Could you design the piece that fixes a landing leg under a quadcopter's deck? Origin: on the deck's underside, midway between two M3x10 screws that come down at y ±14.5. Lock nuts go below. x points outboard. The head of an M2.5 deck screw, 4.5 mm across and 2.5 mm high, hangs under the deck at x 14.8, and at y 0.3 or -0.3 depending on the leg.

The leg is a tube, 16 mm outside and 14 mm inside, leaning outboard by 22 degrees from vertical. Its axis passes through the origin and its upper end lies 8 mm along that axis. A 3.2 mm hole crosses the tube parallel to y, 8 mm from the end, for an M3x25 bolt and lock nut.

Landing puts 55 N upward on the foot, 112 mm along the axis. The tube must not rattle, though its diameter and our process both vary a little. Users replace broken legs with hand tools. We need 800 a year.

A sloping socket on a flat flange is awkward to machine but simple to print, and 800 a year doesn't call for a mould. I print it solid in ABS, with the 4 mm flange flat on the bed.

The sleeve is 20.5 mm outside with a 16.3 mm bore. A 13.7 mm spigot inside enters the tube by 13 mm. Both have 0.3 mm of play for easy fitting. A 1 mm slit lets the cross bolt draw the sleeve onto the tube and the tube onto the spigot, which removes the rattle.

At the tube's seat, landing gives 55 x 39 = 2,145 N mm. The solid 20.5 mm section has a modulus of 846 mm³, so the stress is 2.5 MPa. The slit part is weaker, roughly 5 MPa, and deserves a drop test. Shallow 7 mm seats level the nuts and bolt head.

The part in CadQuery (millimetres):

```python
"""Leg mount."""

import cadquery as cq

CLEAR = {2: 2.2, 2.5: 2.7, 3: 3.2}  # ISO 273, fine
TUBE_D = 16
TUBE_BORE = 14
LEG_SPLAY = 22
LEG_SEAT, SLEEVE_L, SLEEVE_D, SLEEVE_PLAY, LEG_BOLT_AT = 8, 24, 20.5, 0.3, 16
FLANGE_W, FLANGE_L, FLANGE_T, FLANGE_SCREWS, FLANGE_SHIFT = 23.6, 39, 4, 29, 0.7
FLANGE_EDGE = 12.3  # cut flat outboard, to clear the head of the deck screw
LEG_LEAD_IN, SPOT_D, SPOT_DEPTH = 0.5, 7, 0.6
SPIGOT_L, SLIT_W = 13, 1  # the bolt draws the slit sleeve onto the tube, and the tube onto the spigot

LEG_AXIS = cq.Plane(cq.Location((0, 0, 0), (0, 1, 0), 180 - LEG_SPLAY))


def on_leg(height):
    """A workplane square to the leg, at a height along its axis."""
    return cq.Workplane(LEG_AXIS).workplane(offset=height)


bore, spigot = (TUBE_D + SLEEVE_PLAY) / 2, (TUBE_BORE - SLEEVE_PLAY) / 2
screws = [(0, side * FLANGE_SCREWS / 2) for side in (-1, 1)]

above = cq.Workplane("XY", origin=(0, 0, -FLANGE_T)).box(
    3 * SLEEVE_D, 3 * SLEEVE_D, SLEEVE_L, centered=(True, True, False)
)
sleeve = on_leg(-FLANGE_T - 1).circle(SLEEVE_D / 2).extrude(SLEEVE_L + FLANGE_T + 1).cut(above)

flange = (
    cq.Workplane("XY")
    .center(FLANGE_SHIFT, 0)
    .slot2D(FLANGE_L, FLANGE_W, 90)
    .extrude(-FLANGE_T)
    .cut(
        cq.Workplane("XY")
        .center(FLANGE_EDGE + FLANGE_W / 2, 0)
        .rect(FLANGE_W, FLANGE_L)
        .extrude(-FLANGE_T)
    )
    .cut(cq.Workplane("XY").pushPoints(screws).circle(CLEAR[3] / 2).extrude(-FLANGE_T))
)

lead_in = cq.Solid.makeCone(
    bore,
    bore + LEG_LEAD_IN,
    LEG_LEAD_IN,
    pnt=LEG_AXIS.toWorldCoords((0, 0, SLEEVE_L - LEG_LEAD_IN)),
    dir=LEG_AXIS.zDir,
)
slit = on_leg(LEG_SEAT).center(-SLEEVE_D / 4, 0).box(
    SLEEVE_D / 2, SLIT_W, SLEEVE_L, centered=(True, True, False)
)
plug = on_leg(LEG_SEAT).circle(spigot).extrude(SPIGOT_L).faces("<Z").edges().chamfer(LEG_LEAD_IN)

mount = (
    sleeve.union(flange)
    .cut(on_leg(LEG_SEAT).circle(bore).extrude(SLEEVE_L))
    .cut(cq.Workplane(obj=lead_in))
    .cut(slit)
    .union(plug)
    .cut(
        cq.Workplane("XY", origin=(0, 0, -FLANGE_T))
        .pushPoints(screws)
        .circle(SPOT_D / 2)
        .extrude(SPOT_DEPTH)
    )
)

bolt = cq.Workplane("XZ", origin=LEG_AXIS.toWorldCoords((0, 0, LEG_BOLT_AT)))
mount = mount.cut(bolt.circle(CLEAR[3] / 2).extrude(SLEEVE_D, both=True))
for side in (-1, 1):
    spot = bolt.workplane(offset=side * SLEEVE_D / 2).circle(SPOT_D / 2).extrude(SPOT_DEPTH, both=True)
    mount = mount.cut(spot)

result = mount
```
